Left half of the case for a walking toy's motor, gears and hips. Positions are mm rearward/up from the crankshaft; "out" is from the middle plane, where the halves meet.

- Crank journal: 5 mm, at 0/0, 210 N.
- Hip axle: 4 mm, at −4/13.2, 190 N. The thigh starts 10 out.
- Fixed rod: 2.5 mm, at 8.1/7.05.
- Gear pins: 2 mm, 14 long, at 7.85/17.05 and 0/22.4. Gears end 5.55 out (second pin: 5.65).
- Motor: upright on the middle plane, 20 mm round with flats 15 apart, 25 long, from 35.9 up. A 6 mm boss round its shaft points down, a 10 mm one up. Its tags stand on the front flat, 58.9 up.
- The right half takes 2.2 × 13 mm screws at −7.8/8.2 and ±6.8/31.2.
- The torso's walls are 7.5 to 8.1 out. Above 4.6 up they are open as far as 13 rearward. The torso offers round seats of 7.3 mm at 0/0, up to 9.8 out, and 3.7 mm at 0/22.4, from 9.8 to 11 out.
- A circuit board's back is 11.3 forward. A button presses it with 30 N, 38.6 up.
- 200,000 a year.

The hip and crank loads are too much for a thin wall. In the 1.2 mm wall alone the hip axle would press with 190 / (4 × 1.2) = 40 MPa, about what ABS yields at. Bosses 7.2 mm across run out to 9.9 mm instead. They give the axle 3.4 mm of straight bore and 14 MPa, and the crank journal 3.8 mm and 11 MPa.

The gear chamber's outside is 7.3 mm out and clears the torso. Raised faces inside, 5.7 mm out, leave the gears 0.05 to 0.15 mm of room. The gear pins sit in blind holes and are trapped when the case closes. The rod is pressed in.

The crank boss and a peg above it rest in the torso's seats, so they need no screws. The upper end is half a pocket for the motor. A prop in front of it ends 0.3 mm behind the board and takes the push on the button.

ABS shrinks less in the mould than acetal, which helps the gear centres. The shafts' bores lie along the mould's opening.

CAD program (build123d, mm):

```python
"""Gearbox left. X is rearward, Y up and Z out from the middle plane; the crankshaft is at X 0, Y 84."""

import cmath
import math
from functools import cache
from build123d import *

def onward(start, length, lean):
    """The point at that distance from another, so many degrees off the vertical."""
    return (start[0] + length * math.sin(math.radians(lean)), start[1] + length * math.cos(math.radians(lean)))


DRAFT = 2.0
BOSS_DRAFT = 0.6
PILOT_D = 1.75
CLEAR_D = 2.4
BOSS_D = 4.6
SLIP = 0.1
SNUG = 0.02
SHAFT_D = 2.0
RING_Y = 122.6
BOARD_BACK = 11.3
CRANK = (0, 84)
HIP = (-4, 97.2)
MODULE, STAGES = 0.5, [(9, 25), (9, 29), (9, 31), (10, 33)]  # pinion and wheel, from the motor to the crankshaft
CENTRES = [MODULE * sum(stage) / 2 for stage in STAGES]
ROD = onward(CRANK, CENTRES[3], 49)
ROD_D = 2.5
HIP_AXLE_D = 4.0
HIP_BOSS_D = 7.2
HIP_SHOULDER_Z = 9.9
SHIFT = 0.3
WHEEL_TOP = 0.6
ROOT_GAP = 0.2
CROWN = (0, 106.4)
CASE_Z = 7.3
CASE_WALL = 1.2
THRUST_Z = 5.7
CASE = [(-4.2, 74.2), (4.2, 74.2), (17.8, 86.9), (17.8, 104), (11.7, 110.1), (9, 110.2), (9, 120), (-9, 120), (-9, 100), (-10.1, 94), (-10.1, 80.1)]
CASE_SCREWS = [(-7.8, 92.2), (6.8, 115.2), (-6.8, 115.2)]
JOURNAL_D, CRANK_BOSS_D, CASE_PEG, CASE_RIB_X = 5.0, 7.2, (3.6, 11.6), (9.8, 11.0)
MOTOR_SIZE = (20, 15, 25)
MOTOR_BOSS_D = 6.0
MOTOR_RISE = 13.5
CRADLE_TOP = 138
CRADLE_OPEN = 7.6
BOARD_PROP = [(-8.4, RING_Y - 5), (0.3 - BOARD_BACK, RING_Y - 2.5), (0.3 - BOARD_BACK, RING_Y + 2.5), (-8.4, RING_Y + 5)]
GEAR_SHAFT_L = 14
THIRD, TO_CROWN = ROD, complex(*CROWN) - complex(*ROD)
SECOND_LEAN = 90 - math.degrees(cmath.phase(TO_CROWN) - math.acos((CENTRES[2] ** 2 + abs(TO_CROWN) ** 2 - CENTRES[1] ** 2) / (2 * CENTRES[2] * abs(TO_CROWN))))
SECOND = onward(THIRD, CENTRES[2], SECOND_LEAN)
MOTOR_Y = CROWN[1] + MOTOR_RISE


def tan(degrees):
    return math.tan(math.radians(degrees))


def level(seam, y):
    """Z of a parting plane at height y."""
    return seam[0] + seam[1] * y


def oblong(x0, x1, y0, y1):
    return [(x0, y0), (x1, y0), (x1, y1), (x0, y1)]


def grown(points, by):
    """A polygon with each side moved outward."""
    p = [complex(*q) for q in points]
    way = math.copysign(1, sum((a.conjugate() * b).imag for a, b in zip(p, p[1:] + p[:1])))
    out = [-1j * way * (b - a) / abs(b - a) for a, b in zip(p, p[1:] + p[:1])]
    corners = [q + by * (m + n) / (1 + (m * n.conjugate()).real) for q, m, n in zip(p, out[-1:] + out, out)]
    return [(q.real, q.imag) for q in corners]


def flat(corners):
    return Face(Wire.make_polygon(corners))


def prism(points, z0, z1, draft=0.0):
    """A polygon drawn at z0 and carried to z1; it narrows on the way by its draft."""
    a = [Vector(*p, z0) for p in points]
    b = [Vector(*p, z1) for p in grown(points, -abs(z1 - z0) * tan(draft))]
    return Solid(Shell([flat(a), flat(b), *(flat([a[k - 1], a[k], b[k], b[k - 1]]) for k in range(len(a)))]))


def post(at, d, z0, z1, draft=BOSS_DRAFT):
    """A round boss or hole of diameter d at z0; it narrows toward z1 by its draft."""
    plane, high = Plane((*at, z0), x_dir=(0.6, 0.8, 0), z_dir=(0, 0, z1 - z0)), abs(z1 - z0)
    return Solid.make_cone(d / 2, d / 2 - high * tan(draft), high, plane) if draft else Solid.make_cylinder(d / 2, high, plane)


def turned(profile, at=(0, 0)):
    """A solid of revolution about Z from its outline (radius, z), closed to the axis at both ends."""
    corners = [(0, profile[0][1]), *profile, (0, profile[-1][1])]
    return Solid.revolve(flat([(at[0] + 0.6 * r, at[1] + 0.8 * r, z) for r, z in corners]), 360, Axis((*at, 0), (0, 0, 1)))


def beyond(seam, side, reach=300):
    """All that lies on one side of a parting plane."""
    corners = [(-reach, y, level(seam, y)) for y in (-reach, reach)] + [(-reach, y, side * reach) for y in (reach, -reach)]
    return Solid.extrude(flat(corners), (2 * reach, 0, 0))


def boss(at, z, side, d=BOSS_D, long=24):
    return post(at, d, z, z + side * long, -BOSS_DRAFT)


def bore(d, z0, z1, at=(0, 0), lead=0.2):
    """A shaft's hole with a lead-in at both mouths."""
    return turned([(d / 2 + lead + 0.05, z0 - 0.05), (d / 2, z0 + lead), (d / 2, z1 - lead), (d / 2 + lead + 0.05, z1 + 0.05)], at)


OUTER = 1
GEAR_PINS = [CROWN, SECOND]


def root_and_tip(teeth):
    """The radii of a gear's root and tip. Gears of more than 17 teeth are wheels, whose tips are lower."""
    down, up = (1 + SHIFT, WHEEL_TOP) if teeth > 17 else (WHEEL_TOP, 1 + SHIFT)
    return MODULE * (teeth / 2 - down - ROOT_GAP), MODULE * (teeth / 2 + up)


def motor_room(side, more=0.0):
    """The pocket for the motor's can: round at the side, with flats fore and aft."""
    wide, flats, long = MOTOR_SIZE
    with BuildPart() as pocket:
        add(prism(oblong(-flats / 2 - 0.2 - more, flats / 2 + 0.2 + more, MOTOR_Y - 0.12 - more, MOTOR_Y + long + 0.2 + more), -side, side * 14, BOSS_DRAFT))
        add(post((0, 0), wide + 0.2 + 2 * more, MOTOR_Y - 5, MOTOR_Y + 30, 0).rotate(Axis.X, -90), mode=Mode.INTERSECT)
    return pocket.part


def case_half(side):
    inner, top = CASE_Z - CASE_WALL, MOTOR_Y + MOTOR_SIZE[2]
    gears = [(x, min(y, MOTOR_Y - CASE_WALL)) for x, y in grown(CASE, -CASE_WALL)]
    with BuildPart() as case:
        add(prism(CASE, 0, side * CASE_Z, BOSS_DRAFT))
        chamfer(case.faces().sort_by(Axis.Z)[-(side > 0)].edges(), 0.6)
        with BuildPart():
            add(motor_room(side, CASE_WALL + 0.1))
            add(beyond((0, 0), -side), mode=Mode.SUBTRACT)
        add(post(SECOND, 4.2, side * inner, side * (CASE_Z + 0.8)))
        add(post(ROD, ROD_D + 2.2, side * inner, side * (HIP_SHOULDER_Z - 0.3)))
        add(prism(BOARD_PROP, 0, side * CASE_WALL, DRAFT))  # backs the board behind the button
        add([post(at, d, side * inner, side * HIP_SHOULDER_Z) for at, d in ((CRANK, CRANK_BOSS_D), (HIP, HIP_BOSS_D))])
        add([post(CROWN, CASE_PEG[0] + 1.4, side * inner, side * (CASE_RIB_X[0] - 0.25)), post(CROWN, CASE_PEG[0] + 0.05, side * inner, side * CASE_PEG[1])])
        with BuildPart(mode=Mode.SUBTRACT):
            add(prism(gears, -side, side * inner, BOSS_DRAFT))
            add(post(CRANK, 2 * root_and_tip(STAGES[3][1])[1] + 0.7, -side, side * (THRUST_Z - 0.5)))
            add([post(at, d, side * THRUST_Z, side * CASE_Z, -DRAFT) for at, d in ((CROWN, 4), (SECOND, 4), (ROD, ROD_D + 2.4), (CRANK, CRANK_BOSS_D))], mode=Mode.SUBTRACT)
            add([boss(at, -side, side, BOSS_D - 0.2) for at in CASE_SCREWS], mode=Mode.SUBTRACT)
        add(motor_room(side), mode=Mode.SUBTRACT)
        add(post((0, 0), MOTOR_BOSS_D + 0.06, MOTOR_Y - 2, MOTOR_Y + 1, 0).rotate(Axis.X, -90), mode=Mode.SUBTRACT)
        add(prism(oblong(-10, 10, CRADLE_TOP, top + 3), -side, side * CRADLE_OPEN, DRAFT), mode=Mode.SUBTRACT)
        r = (SHAFT_D + 0.02) / 2
        add([turned([(r + 0.3, side * (THRUST_Z - 0.05)), (r, side * (THRUST_Z + 0.25)), (r, side * (GEAR_SHAFT_L / 2 + 0.1))], at) for at in GEAR_PINS], mode=Mode.SUBTRACT)
        for at, d, z0, z1 in ((CRANK, JOURNAL_D + 0.15, THRUST_Z, HIP_SHOULDER_Z), (ROD, ROD_D - SNUG, THRUST_Z, HIP_SHOULDER_Z - 0.3), (HIP, HIP_AXLE_D + SLIP / 2, inner, HIP_SHOULDER_Z)):
            add(bore(d, *sorted((side * z0, side * z1)), at), mode=Mode.SUBTRACT)
        add(post(CROWN, 1.6, side * 12, side * 8.1, DRAFT), mode=Mode.SUBTRACT)
        add([post(at, CLEAR_D + 0.2 if side == OUTER else PILOT_D, -side, side * 8) for at in CASE_SCREWS], mode=Mode.SUBTRACT)
    return case.part


@cache
def make_gearbox_left():
    return case_half(OUTER)


result = make_gearbox_left()
```
